- Ends a cross tube that ties the two tracks of a cleaning robot together, and makes that joint separable.
- Tube: aluminium 6063, 35 mm outside, 31 mm inside. Its end stands 10 mm from the track's inner plate.
- Plate: 5 mm thick, with a seat 18.1 mm round that is narrowed to 15.3 mm by two flats.
- An M10 bolt comes through the track on the tube's axis and reaches 24 mm beyond the plate's tube-side face.
- The tube has a cross hole for a locking pin. Its direction must stay within 0.6 mm at the tube's surface.
- When the robot is lifted by its sides, the joint bears 41 N m.
- 400 a year, outdoors.

The joint must fix the tube's direction as well as hold it. A spigot 17.8 mm across and 4 mm long, with flats 15 mm apart, enters the plate's seat. The 0.3 mm of play across flats 9.6 mm long lets the tube turn by about 1.8 degrees, or 0.55 mm at its surface.

Behind the spigot, a collar as wide as the tube and 10 mm long fills the gap and gives the bolt a broad face to pull against. A 30.9 mm shank reaches 20 mm into the tube and aligns it for welding, so the plug is aluminium too, 6061. The shank can still turn in the tube, so a jig must hold both plugs by their flats, facing along the cross hole's axis, while they are welded.

The M10 thread runs right through. The bolt engages 28 mm of it, ample for aluminium. Everything is round but the flats: turn, tap, mill two faces.

The model, in build123d:

```python
"""Tube plug. z runs from the spigot's tip toward the tube: the plate's tube-side face is at z = 4, the tube's end at z = 14."""

from functools import cache
from build123d import *

TUBE_D = 35
TUBE_PLUG, TUBE_BOLT = [(17.8, 4), (TUBE_D, 14), (30.9, 34)], 10
TUBE_PLUG_FLATS = 15
UP = (Align.CENTER, Align.CENTER, Align.MIN)
CUT = Mode.SUBTRACT


def half_section(steps, bore=(), edge=0.5):
    """The corners (r, z) of a turned piece, up the outside and down the bore, with its outer edges broken."""
    def stairs(rows):
        starts = [0, *(row[1] for row in rows)]
        return list(dict.fromkeys(p for (d, z, *cone), start in zip(rows, starts) for p in ((d / 2, start), ((cone or [d])[0] / 2, z))))

    length = steps[-1][1]
    inside = stairs([*bore, (0, length)] if not bore or bore[-1][1] < length else bore)
    corners, out = [Vector(p) for p in stairs(steps) + inside[::-1]], []
    for k, p in enumerate(corners):
        a, b = corners[k - 1] - p, corners[(k + 1) % len(corners)] - p
        if p.X > 0 and b.cross(a).Z > 0 and a.dot(b) > -0.01 and min(a.length, b.length) > 0.2:
            size = min(edge, 0.4 * a.length, 0.4 * b.length)
            out += [p + a.normalized() * size, p + b.normalized() * size]
        else:
            out.append(p)
    return [(round(p.X, 3), round(p.Y, 3)) for p in out]


def polygon(points, plane=Plane.XY, radius=0):
    with BuildSketch(plane) as sketch:
        with BuildLine():
            Polyline(*points, close=True)
        make_face()
        if radius:
            fillet(sketch.vertices(), radius)
    return sketch.sketch


def turned(steps, bore=(), edge=0.5):
    revolve(polygon(half_section(steps, bore, edge), Plane.XZ), Axis.Z)


def block(x0, x1, y0, y1, z0, z1, mode=Mode.ADD):
    with Locations(((x0 + x1) / 2, (y0 + y1) / 2, z0)):
        Box(x1 - x0, y1 - y0, z1 - z0, align=UP, mode=mode)


def flats(across, z0, z1):
    """Two flats, facing along x, that fit the plate's seat."""
    for x in (across / 2, -1.5 * across):
        block(x, x + across, -across, across, z0, z1, CUT)


@cache
def make_tube_plug():
    with BuildPart() as part:
        turned(TUBE_PLUG)
        flats(TUBE_PLUG_FLATS, 0, TUBE_PLUG[0][1])
        Hole(TUBE_BOLT / 2)
    return part.part


result = make_tube_plug()
```
